Five of these, stacked on two M10 tie rods, make the counterweight that runs on a chain inside a hollow column. We need 600 a year.

All positions are from the chain's line, seen from above:
- tie rods 33 mm to either side;
- column face 117 mm in front, with two 30 mm bosses, centred 130 mm to either side, that reach back to 87 mm;
- a cable duct 80 mm wide behind, its front at 28 mm;
- guide bars from 164 mm outward on both sides, which two plastic shoes, clamped between the slabs, follow with 1 mm of play; back wall 242 mm behind;
- at the column's open top, where the stack is lowered in, a lug on each side from 154 mm outward, 33 to 73 mm behind.

Each must weigh about 22 kg, be no taller than 55 mm, hang nearly level and be liftable by crane. It moves at 1 m/s and must touch nothing.

At 22 kg apiece, cheap mass is the whole job, so this is 50 mm S235 plate. Flame cutting is accurate enough: it holds the width to about 3 mm, and the tightest gaps are 4 mm at each side, to the top lugs as the stack is lowered in, and 9 mm, to the column's face, once it runs.

The blank is 300 × 237 mm. A 100 mm notch from the back clears the duct by 10 mm at each side and 13 mm in front. Corners of 48 × 34 mm are cut away to pass the bosses by 13 mm. What is left, 56,400 mm² × 50 mm, weighs 22 kg.

I shifted the outline back, from 108 mm in front of the chain to 129 behind, to make up for the notch. The centre of gravity then lies within 4 mm of the chain.

Two 11 mm holes take the tie rods. Two M12 threads, 23 mm deep and 110 mm to either side, take eye bolts. All corners have a 10 mm radius.

The model, in CadQuery:

```python
"""Weight slab."""

import cadquery as cq

CLEAR = {4: 4.5, 5: 5.5, 6: 6.6, 8: 9, 10: 11, 12: 13.5, 16: 18}  # ISO 273 clearance holes
PITCH = {4: 0.7, 5: 0.8, 6: 1, 8: 1.25, 10: 1.5, 12: 1.75, 16: 2}
EDGE_THREAD = 23
ANCHOR_SCREW_X = 33
SLAB_W = 300
SLAB_Y = (-108, 129)
SLAB_T = 50
SLAB_R = 10
SLAB_NOTCH, SLAB_EYES = (100, 15), [(-110, 0), (110, 0)]  # width and start of the way for the duct; M12 for the crane's eye bolts
SLAB_CORNER = (48, 34)  # cut from each front corner, to pass the parking bosses


def tapped(body, points, d, depth):
    """Blind tapped holes down from the top face: the thread, and the tap drill's run-out under it."""
    return (
        body.faces(">Z").workplane(origin=(0, 0, 0))
        .pushPoints(points).hole(d, depth)
        .faces(">Z").workplane(origin=(0, 0, 0))
        .pushPoints(points).hole(d - PITCH[d], depth + 3 * PITCH[d])
    )


ANCHOR_HOLES_X = [(-ANCHOR_SCREW_X, 0), (ANCHOR_SCREW_X, 0)]


def slab_outline():
    """Open at the back for the cable duct, with its centre of gravity under the chain."""
    side, notch = SLAB_W / 2, SLAB_NOTCH[0] / 2
    front, back = SLAB_Y
    right = [
        (side - SLAB_CORNER[0], front),
        (side - SLAB_CORNER[0], front + SLAB_CORNER[1]),
        (side, front + SLAB_CORNER[1]),
        (side, back),
        (notch, back),
        (notch, SLAB_NOTCH[1]),
    ]
    left = [(-x, y) for x, y in reversed(right)]
    return cq.Workplane("XY").polyline(right + left).close()


slab = (
    slab_outline().extrude(SLAB_T)
    .edges("|Z").fillet(SLAB_R)
    .faces(">Z").workplane(origin=(0, 0, 0))
    .pushPoints(ANCHOR_HOLES_X).hole(CLEAR[10])
)
slab = tapped(slab, SLAB_EYES, 12, EDGE_THREAD)

result = slab
```
